Background: a walking robot feels the floor by a toe that rocks on a pin inside its shin. A magnet in the toe's tail moves away from a sensor as the foot takes load. This part closes the shin over the tail and carries the sensor. Twenty a year.

Requirements, measured from the toe's pin toward the knee, and up from the shin's top face:
- Shin: 12 mm wide. M2 screws pass at 9 and 31 mm, with 3.8 mm heads. A rib at 35.2 mm locates the part.
- Toe: its tail rests flat against the underside. Beyond the pin the toe rises under load.
- Magnet: at 19.2 mm, its top 0.6 mm below the shin's face at rest. It drops 1.7 mm under load.
- Sensor: 4 x 3 mm, 1.5 mm thick, with 5 mm of leads toward the knee. Its gap to the magnet should run from 2 to 4 mm.

The underside is a stop and a reference for the sensor, so it must be flat. The cover is printed in PLA with that face on the bed, in fine layers.

The gap sets the thickness. With 1.5 mm of plastic under the sensor, the magnet stands 0.6 + 1.5 = 2.1 mm away at rest and 3.8 mm under load. The sensor is itself 1.5 mm thick, so a 3 mm plate lets it lie flush in a pocket, where an obstacle can't scrape it off. The pocket is 4.4 mm wide and runs on toward the knee for the leads. It ends short of the screw's head.

The plate is as wide as the shin, 12 mm, and 32 mm long. It starts 0.2 mm from the rib and ends 3 mm short of the toe's pin, because the toe rises beyond it. The upper edges are chamfered 0.8 mm. Two plain 2.4 mm holes take the screws.

CAD program (build123d, mm):

```python
"""Foot cover. It stands on the shin's top face, z = 0; y runs from the knee's axis toward the toe, whose pin lies at y = 53."""

import math
from build123d import *

FIT = 0.2  # a printed seat, each side
M2_CLEAR = 2.4
FOOT_START = 18
COVER_END = 50
FOOT_W = 12
COVER_T = 3
FOOT_SCREWS = (22, 44)
MAGNET_Y = 33.8
HALL_W, HALL_L, HALL_T, HALL_LEADS = 4, 3, 1.5, 5


def cos(degrees):
    return math.cos(math.radians(degrees))


def sin(degrees):
    return math.sin(math.radians(degrees))


def turned(points, degrees):
    return [(x * cos(degrees) - y * sin(degrees), x * sin(degrees) + y * cos(degrees)) for x, y in points]


Z = Vector(0, 0, 1)
CUT = Mode.SUBTRACT
HANGING = (Align.CENTER, Align.CENTER, Align.MAX)


def facing(point, normal):
    """A place on a face, with z out of it."""
    return Plane(origin=point, z_dir=normal).location


def block(xs, ys, zs, mode=Mode.ADD):
    with Locations((min(xs), min(ys), min(zs))):
        Box(*(max(v) - min(v) for v in (xs, ys, zs)), align=Align.MIN, mode=mode)


def bores(points, normal, d, depth, lead=0):
    """Holes into the face with that normal."""
    with Locations(*[facing(p, normal) for p in points]):
        Cylinder(d / 2, depth, align=HANGING, mode=CUT)
        if lead:
            Cone(d / 2, d / 2 + lead, lead, align=HANGING, mode=CUT)


def both_sides(half):
    """A whole outline from its half at +y."""
    return [*half, *[(x, -y) for x, y in reversed(half) if y]]


with BuildPart() as cover:
    with BuildSketch():
        Polygon(*turned(both_sides([(COVER_END, FOOT_W / 2 - 1), (COVER_END - 2, FOOT_W / 2), (FOOT_START, FOOT_W / 2)]), 90), align=None)
    extrude(amount=COVER_T)
    chamfer(cover.edges().group_by(Axis.Z)[-1], 0.8)
    half = HALL_W / 2 + FIT
    block((-half, half), (MAGNET_Y - HALL_L / 2 - HALL_LEADS - 1.5, MAGNET_Y + HALL_L / 2 + FIT), (COVER_T - HALL_T, COVER_T), CUT)
    bores([(0, y, COVER_T) for y in FOOT_SCREWS], Z, M2_CLEAR, COVER_T)

result = cover.part
```
